This cap closes the fixed side of a robot's wrist, carries the angle encoder, and lets a cable out on the axis; 20 are needed a year, for outdoor use. Outward from the joint cover's face, which has a 42 mm bore and eight M3 threads on 55, the turning shaft with its 15 mm magnet ends at 1.5, and the fixed 5 mm stem of a slip ring ends at 8; the bearing to be kept in place lies 2 inside the face. The encoder board is 24 across and 2.5 thick and faces the magnet at 2 mm, its lead must reach a duct in the cover 28.5 from the axis, and the cable is 6 mm thick in a grommet with a 9 mm hole.

Everything but the lead's channel is round about one axis, so the cap is turned from 6061 and then drilled and slotted.

A 42 mm spigot, 1.9 mm long, centres the cap in the cover and ends 0.1 mm from the bearing, which keeps the ring from walking out. Inside, a 36 mm recess has its floor 6 mm outside the cover's face. With the board's 2.5 mm that leaves 2 mm to the magnet.

The floor is 5 mm thick because it does two jobs on the axis: the slip ring's stem is bonded 2 mm deep in a 5.1 mm hole, and the outer 3 mm is opened to 9 mm for the grommet. That hole ends blind, so the inner lip by which the grommet would snap behind a wall has no room: the lip is cut off flush, and the grommet is bonded in by its neck and flange with a rubber-toughened cyanoacrylate. To be changed, it has to be cut out.

A 5.5 mm channel takes the encoder's lead outward to the duct. The eight screws are turned by half a pitch, so it passes between two of them. Outside, the cap is a cone from 65 to 40 mm, with the screw heads partly sunk in it: their outer edges stand out by up to 1.7 mm. It is anodised with its seats masked.

The model, in CadQuery:

```python
"""Wrist cap. The cover's face is at z = -38, and outward is -Z."""

import cadquery as cq

JOINT_Z = 38
CAP_PCD = 55
ENCODER_DUCT_Y = -28.5
CLEAR = {2: 2.4, 3: 3.4, 4: 4.5, 5: 5.5, 6: 6.6}
HEAD = {2: 3.8, 3: 5.5, 4: 7, 5: 8.5, 6: 10}
GROMMET = {2.5: 4.5, 5: 8, 6: 9, 7: 10}  # hole by the cable's diameter
LEAD_IN = 0.5
SLIP = 0.03


def encoder_cap():
    """Keeps the fixed bearing from walking out and carries the output encoder, whose lead leaves through the cover."""
    z = -JOINT_Z
    spigot = (42 - SLIP) / 2
    profile = [
        (0, z - 11),
        (20, z - 11),
        (32.5, z - 4),
        (32.5, z),
        (spigot, z),
        (spigot, z + 1.9 - LEAD_IN),
        (spigot - LEAD_IN, z + 1.9),
        (18, z + 1.9),
        (18, z - 6),
        (0, z - 6),
    ]
    duct_end = ENCODER_DUCT_Y + 1
    duct = (
        cq.Workplane("XY", origin=(0, duct_end / 2, z - 3.7))
        .slot2D(abs(duct_end) + 5.5, 5.5, 90)
        .extrude(5.7)
    )
    return (
        cq.Workplane("XZ")
        .polyline(profile)
        .close()
        .revolve(360, (0, 0, 0), (0, 1, 0))
        .faces("<Z")
        .workplane(origin=(0, 0, z - 11))
        .polarArray(CAP_PCD / 2, 22.5, 360, 8)
        .cboreHole(CLEAR[3], HEAD[3] + 0.6, 7, 11)
        .cut(duct)
    )


result = (
    encoder_cap()
    .faces("<Z")
    .workplane(origin=(0, 0, -JOINT_Z - 11))
    .cboreHole(5.1, GROMMET[6], 3, 11)  # blind, so the grommet is bonded in without its inner lip
)
```
